Swung shut, this part bars the mouth of a cassette so that 25 round frames, 148 mm in radius, cannot slide out. It hinges on an upright axis in one side wall, 181.2 mm from the frames' centre, in two blind 3.2 mm holes. Heights are from the table. The upper hole opens upward at 178 mm and is 8.5 mm deep with a drill point; the lower opens downward at 4 mm, is 5.2 mm deep, and its first 1.7 mm is countersunk. A 0.3 mm notch in the lower face locates the open position. Shut, the lower arm sits 0.3 mm higher than in the notch, in a hook in the wall that ends its swing; a lip beneath keeps the arm from dropping when the frames' push spreads the arms. The slots lie between 10 and 167 mm, and the next cassette stands at 186 mm. Open, the part parks in a channel 25 to 36 mm from the axis. The frames can push with 84 N. It runs wet or dry, is dried at 80 °C, and 3,000 are made a year.

One piece of 3 mm spring wire makes hinge, arms and barrier, and can be sprung into both blind holes. Stainless 301 gives the strength without plating.

The arms are 31.5 mm long. The upright then passes the frames with 181.2 − 31.5 − 1.5 − 148 = 0.2 mm to spare, and also falls inside the parking channel. As fitted, the lower arm's axis is at 2.8 mm, so the wire lies up in the notch and 1.3 mm clear of the table. The upper arm's axis is at 183 mm, which leaves 1.5 mm between the wire and the next cassette. The upright is straight from 7.3 to 178.5 mm, across every slot.

That is the fitted shape, and wire bent to it would not do: it has no pinch in the notch, so next to nothing keeps it there, and nothing lifts it into the hook. So the wire is drawn and bent to its free shape, with the upright bowed by 11° from end to end, its middle away from the hinge, and the bends at its two ends each 0.6° past square. Fitting then straightens the upright, which takes 190,000 × 3.98 × 0.192 / 171.2 = 848 N·mm, so the arms pinch the wall with 848 / 31.5 = 27 N.

Three bends have a 3 mm inside radius, one wire diameter. The lower tip's is half that: a wider bend would leave only 1.2 mm of straight wire in its short hole, against 2.7 mm now. The upper tip reaches down to the drill point, which takes the thrust. Chamfers of 0.3 mm help both tips in.

CAD program (build123d, mm):

```python
"""Stopper, drawn as bent, not as fitted. The lower tip lies on the z axis, and its arm points along +x."""

from math import radians, tan
from build123d import *

DRILL_POINT = 118
WIRE_D, BEND_R, ARM, TOP_ARM_Z = 3, 4.5, 31.5, 183
TOP_STEP_Z = 178
LOW_STEP_Z = 4
PIVOT_D = 3.2
PIVOT_DEPTH = 8.5
LOW_TIP_Z, TIP_CHAMFER = 8.5, 0.3
TIP_BEND_R = WIRE_D  # the lower tip's bend is hardly loaded, and as tight as the wire's wrap test (EN 10270-3)
NOTCH_DEPTH = 0.3
LOW_ARM_Z = LOW_STEP_Z + NOTCH_DEPTH - WIRE_D / 2
TOP_TIP_Z = TOP_STEP_Z - PIVOT_DEPTH - ((PIVOT_D - WIRE_D) / 2 + TIP_CHAMFER) / tan(radians(DRILL_POINT / 2))
# The heights above are as fitted
CAMBER, OVERBEND = 11, 0.6  # degrees, in the free upright and at its ends: fitted, it is straight and pinches with 27 N
BOW_L = 170  # the bow stops just short of the bends at the upright's ends
BOW_R = BOW_L / radians(CAMBER)
HALF = (TOP_ARM_Z - LOW_ARM_Z - BOW_L) / 2 + BOW_R * tan(radians(CAMBER / 2))  # from an end bend's corner to the bow's

# Corners of the free wire, from the lower tip: each leg has a length and a heading from +x
corners = [Vector(0, LOW_TIP_Z, 0)]
for length, heading in [
    (LOW_TIP_Z - LOW_ARM_Z, -90),
    (ARM, 0),
    (HALF, 90 + OVERBEND),
    (HALF, 90 + OVERBEND + CAMBER),
    (ARM, 180 + 2 * OVERBEND + CAMBER),
    (TOP_ARM_Z - TOP_TIP_Z, 270 + 2 * OVERBEND + CAMBER),
]:
    corners.append(corners[-1] + Vector(length, 0, 0).rotate(Axis.Z, heading))

with BuildPart() as stopper:
    with BuildLine(Plane.XZ):
        FilletPolyline(*[(c.X, c.Y) for c in corners], radius=[TIP_BEND_R, BEND_R, BOW_R, BEND_R, BEND_R])
    with BuildSketch(Plane.XY.offset(LOW_TIP_Z)):
        Circle(WIRE_D / 2)
    sweep()
    chamfer(stopper.faces().filter_by(GeomType.PLANE).edges(), TIP_CHAMFER)

result = stopper.part
```
